- Guides the stem of a castor at the front of a mowing deck. The stem swivels freely, and drops by 8 mm when the wheel leaves the ground.
- Datum: the underside of the deck's 3 mm steel plate, on the stem's axis. The plate has a 24.3 mm hole there.
- Stem: 16 mm. The castor's head comes up to 32 below the datum; a clip on the stem, in its dropped position, rests 28 above.
- Flanged bushes at both ends: 18 mm outside, 11 long, with a 1 mm flange of 24 mm.
- A steel cross beam ends 14 mm from the stem's axis, just under the plate, and has to be joined to the socket.
- Worst load: the wheel meets a kerb, 700 N level, 108 below the datum.
- Number a year: 8,000. Outdoors.

A kerb loads the joint at the plate with 700 N x 108 mm = 76 N m. Even if the thinnest section, 24 mm with an 18 mm bore, took it all, that would be 82 MPa, so the socket itself is strong enough. The plate isn't: round a 28 mm hub it has to take 76,000 / (2π x 14) = 864 N mm on each millimetre, which is 576 MPa in 3 mm sheet, and S355 yields at 355. The cross beam only twists under a push from ahead and hardly helps. So I ask the deck frame's designer for a 20 x 20 x 3 mm square tube of S355 on top of the plate, from the spigot to the deck's upright rib 130 mm further in, welded to all three. It takes the push as torsion, at most 76,000 / (2 x 17² x 3) = 44 MPa, and is about twice as stiff as the plate, which is left with a third of the load, about 190 MPa. The rib is only 11 to 16 mm high there and ends 4 mm ahead of the stem's axis, so I also ask for it to be 25 mm high and to reach 15 mm ahead: then the tube's whole end can be welded to it. A ring round the spigot wouldn't do, as the plate's edge and a window lie only 41 and 42 mm from the stem's axis. The spigot stands 24 mm out of the plate, which leaves room for a weld above the 20 mm tube. What counts is a firm joint to thin sheet, and that means welding. I turn the socket from S355, which welds well to the plate, the beam and the tube, and it is coated with them.

The lower part is 28 mm wide and 31 mm long, so it meets the end of the beam exactly. Above it a 24 mm spigot passes through the plate. The shoulder between them sets the height and takes the wheel's upward push without relying on the weld.

The spigot goes on to 27 mm above the datum, which puts the bushes' middles 47 mm apart and keeps the stem from tilting. The bore is cut in the same chucking as the spigot, and both mouths are chamfered for pressing in the bushes. The welds of the beam and the tube lie beside the bushes' seats and can pull them out of round, so the bore is reamed to 18 mm again after welding.

The part in build123d (millimetres):

```python
"""Castor socket. z is measured from the ground: the brief's datum, the plate's underside, lies at z = 158."""

import math
from build123d import *

def tan(degrees):
    return math.tan(math.radians(degrees))


FRAME_Z = 158
CASTOR_TOP = 126
STEM_BUSH = (18, 11, 24, 1)
SOCKET_TOP = 185
SOCKET_DS = (28, 24)
UP = (0, 0, 1)
DOWN = (0, 0, -1)
RIGHT = (0, 1, 0)
AFT = (1, 0, 0)
CUT = Mode.SUBTRACT


def seats(points, way=UP):
    """Places whose z axis points along way."""
    return [Plane(p, x_dir=RIGHT if way[0] else AFT, z_dir=way).location for p in points]


def level(points, z, way=UP):
    return seats([(x, y, z) for x, y in points], way)


def peg(seat, d, length, draft=0):
    """A round peg that stands on the seat, narrowing by the draft."""
    if not draft:
        return Solid.make_cylinder(d / 2, length, Plane(seat))
    return Solid.make_cone(d / 2, d / 2 - length * tan(draft), length, Plane(seat))


def lead_in(seat, d, deep=0.5):
    """The chamfer at the mouth of a bore, as a tool; the seat looks out of the bore."""
    return peg(seat * Rot(180, 0, 0), d + 2 * deep, deep, 45)


def turned(profile):
    """A round piece about z from its half section (radius, z)."""
    with BuildPart() as piece:
        with BuildSketch(Plane.XZ):
            Polygon(*profile, align=None)
        revolve(axis=Axis.Z)
    return piece.part


def stepped(steps, bore=0, edge=0.5):
    """The half section of a shaft with steps (diameter, from, to), chamfered at both ends; it tapers where two steps don't meet."""
    points = [(d / 2, z) for d, z0, z1 in steps for z in sorted({z0, z1})]
    (r0, z0), (r1, z1) = points[0], points[-1]
    return [(bore / 2, z0), (r0 - edge, z0), (r0, z0 + edge), *points[1:-1], (r1, z1 - edge), (r1 - edge, z1), (bore / 2, z1)]


SOCKET_FOOT = CASTOR_TOP + STEM_BUSH[3]
SOCKET_PROFILE = stepped([(SOCKET_DS[0], SOCKET_FOOT, FRAME_Z), (SOCKET_DS[1], FRAME_Z, SOCKET_TOP)], STEM_BUSH[0])

# Welded into the frame, then reamed again; a castor's stem slides in its two bushes
with BuildPart() as socket:
    add(turned(SOCKET_PROFILE))
    add([lead_in(seat, STEM_BUSH[0]) for seat in level([(0, 0)], SOCKET_TOP) + level([(0, 0)], SOCKET_FOOT, DOWN)], mode=CUT)

result = socket.part
```
